Cables leave the hollow shoulder shaft of a surgical robot and turn upward in the end face of the shoulder ring. Please design what closes that face, so that nothing snags and it wipes clean. Twenty a year.

Datum is the ring's axis and its end face. The face is 82 mm across, of stainless steel thick enough to tap. It has a 25.5 mm bore, and from it a groove 13 mm wide and 6 mm deep runs straight up to a flat 38 mm above the axis. On that flat lies a 10 mm plate that juts out past the face; there the cables turn outward, into a channel in its underside. Six screw heads sit just below the surface on a 17 mm radius.

A box swings past in front. Its swing axis is vertical, 61 mm out from the face and level with the ring's axis in the fore-and-aft direction, and its corners sweep a radius of 59.4 mm. Forward, toward the arm, it runs out into a round boss, which narrows to 48.6 mm across at 67 mm from the swing axis and swings at most 36° toward the ring. There is no load but a hand leaning on it.

In the middle the swinging box leaves 61 − 59.4 = 1.6 mm, so this has to be a sheet. I take 1 mm of 5052, laser-cut, which leaves a gap of 0.6 mm.

It is a disc of 74 mm, enough to hide bore, groove and screw heads while a 4 mm rim of the ring stays in sight. It mustn't grow over that rim: with the arm swung in to its stop, the boss passes the disc's front edge by about 1.5 mm, and would all but touch a disc of 82 mm. A straight edge 35 mm above the axis keeps 3 mm off the jutting plate. The disc leaves that short end of the groove open, under the plate, because the cables bend outward there. Open, these 3 by 13 mm don't wipe clean, so they are stopped with soft silicone sealant once the cables lie in place. With the box square to the ring, 7 mm are free in front of the face for a thin nozzle and a spatula. The sealant also fills the mouth of the plate's channel, from the face to the channel's own cover 8 mm further out, flush with the plate's underside. On the face it is struck off flush with the disc, or the box's corners, which pass 0.6 mm in front, would scrape it out.

Screw heads can't stand in the middle. Four M2.5 pan heads go on a 31 mm radius, 60° either side of the vertical, which puts them 27 mm fore and aft. There the nearest edge of a head, 2.1 mm tall, lies 62.8 mm from the swing axis and clears the box by 3.4 mm. The holes are plain, so nothing needs machining after the laser. All edges are deburred, though, since hands and cloth pass over them and the cables lie close behind.

The model, in FreeCAD:

```python
"""Ring cover. z is the ring's axis and points outward, x points up; the ring's end face lies at z = 68."""

import math

import FreeCAD as App
import Part
from FreeCAD import Vector

CLEARANCE = {2: 2.4, 2.5: 2.9, 3: 3.4, 4: 4.5, 5: 5.5, 6: 6.6}  # ISO 273


def polar(radius, angle):
    return radius * math.cos(math.radians(angle)), radius * math.sin(math.radians(angle))


def circle_of(radius, angles, z):
    return [Vector(*polar(radius, angle), z) for angle in angles]


DRUM_D = 102
RING_OUT = 68
RING_COVER_D, RING_COVER_FLAT, SHEET_T = 74, 35, 1
RING_COVER_SCREWS = circle_of(31, (60, 120, 240, 300), RING_OUT)


def slab(xs, ys, zs):
    """A block between two values of x, y and z."""
    return Part.makeBox(xs[1] - xs[0], ys[1] - ys[0], zs[1] - zs[0], Vector(xs[0], ys[0], zs[0]))


def both(size):
    return -size, size


FAR = both(200)

cover = Part.makeCylinder(RING_COVER_D / 2, SHEET_T, Vector(0, 0, RING_OUT))
cover = cover.cut(slab((RING_COVER_FLAT, DRUM_D), FAR, FAR))  # the groove's end above this edge is stopped with silicone sealant, flush with the disc
for place in RING_COVER_SCREWS:
    cover = cover.cut(Part.makeCylinder(CLEARANCE[2.5] / 2, SHEET_T, place))

result = cover
Part.show(result)
```
